- Ends the travel of a machine slide by holding a rubber buffer in its way.
- Datum: the mounting surface, and the upright plane where the slide's edge first touches the buffer.
- The slide's edge is 20 mm thick, with its middle 40 mm above the surface.
- Buffer: 40 mm across, 12 mm high, with an M8 stud 16 mm long. It must meet the edge squarely and at mid-height.
- The surface has two M10 threads, 30 mm apart and 25 mm behind the contact plane; screws go in from above.
- A slide at full speed and thrust pushes with about 11 kN.
- Four to a machine, 120 a year.

The push of 11 kN acts 40 mm up, so this is a short cantilever with 440 N m at its foot. I use a solid block of S235, milled from flat bar, 54 wide, 26 deep and 60 high. With the two screw holes taken out, the foot sees about 74 MPa.

The block's face lies 12 mm behind the contact plane, which is the buffer's height. The M8 thread is 17 mm deep, so the stud seats fully before it runs out of thread.

Tipping goes about the block's back edge, 13 mm behind the screws. They share 440 N m / 13 mm, or about 17 kN each; an M10 of grade 8.8 is good for some 34 kN. They pass right down through the block, in holes with counterbores 11 deep that sink the heads. The buffer's thread fits between them.

The part in CadQuery (millimetres):

```python
"""Slide stop. Holds a buffer level with the edge of a slide, which comes from +y and meets it at y = 0."""

import math
import cadquery as cq

PITCH = {3: 0.5, 4: 0.7, 5: 0.8, 6: 1, 8: 1.25, 10: 1.5, 12: 1.75, 16: 2}
CORE = {3: 2.5, 4: 3.3, 5: 4.2, 6: 5, 8: 6.8, 10: 8.5, 12: 10.2, 16: 14}
CLEARANCE = {3: 3.4, 4: 4.5, 5: 5.5, 6: 6.6, 8: 9, 10: 11, 12: 13.5}
COUNTERBORE = {3: 6.5, 4: 8, 5: 10, 6: 11, 8: 15, 10: 18, 12: 20}
DRILL_POINT = 140
BLOCK_H = 30
SLIDE_T = 20
SLIDE_BUFFER = (40, 12, 16)
SLIDE_STOP = (54, 26, 60)
SLIDE_STOP_SCREWS = [(x, -SLIDE_BUFFER[1] - SLIDE_STOP[1] / 2) for x in (-15, 15)]
SLIDE_STOP_SUNK = 11


def tap(size, point, depth):
    """A blind tapped hole towards -y, drilled three pitches deeper; it ends in the drill's point."""
    thread, core = size / 2, CORE[size] / 2
    drilled = depth + 3 * PITCH[size]
    tip = drilled + core / math.tan(math.radians(DRILL_POINT / 2))
    return (
        cq.Workplane("XY", origin=point)
        .polyline([(0, 0), (thread, 0), (thread, -depth), (core, -depth), (core, -drilled), (0, -tip)])
        .close()
        .revolve(360, (0, 0), (0, 1))
    )


SLIDE_BUFFER_SEAT = (0, -SLIDE_BUFFER[1], BLOCK_H + SLIDE_T / 2)

(wide, deep, high), face = SLIDE_STOP, SLIDE_BUFFER_SEAT[1]

piece = (
    cq.Workplane("XY")
    .box(wide, deep, high, centered=(True, True, False))
    .translate((0, face - deep / 2, 0))
)
piece = (
    piece.copyWorkplane(cq.Workplane("XY", origin=(0, 0, high)))
    .pushPoints(SLIDE_STOP_SCREWS)
    .cboreHole(CLEARANCE[10], COUNTERBORE[10], SLIDE_STOP_SUNK)
)
piece = piece.cut(tap(8, SLIDE_BUFFER_SEAT, SLIDE_BUFFER[2] + 1))

result = piece
```
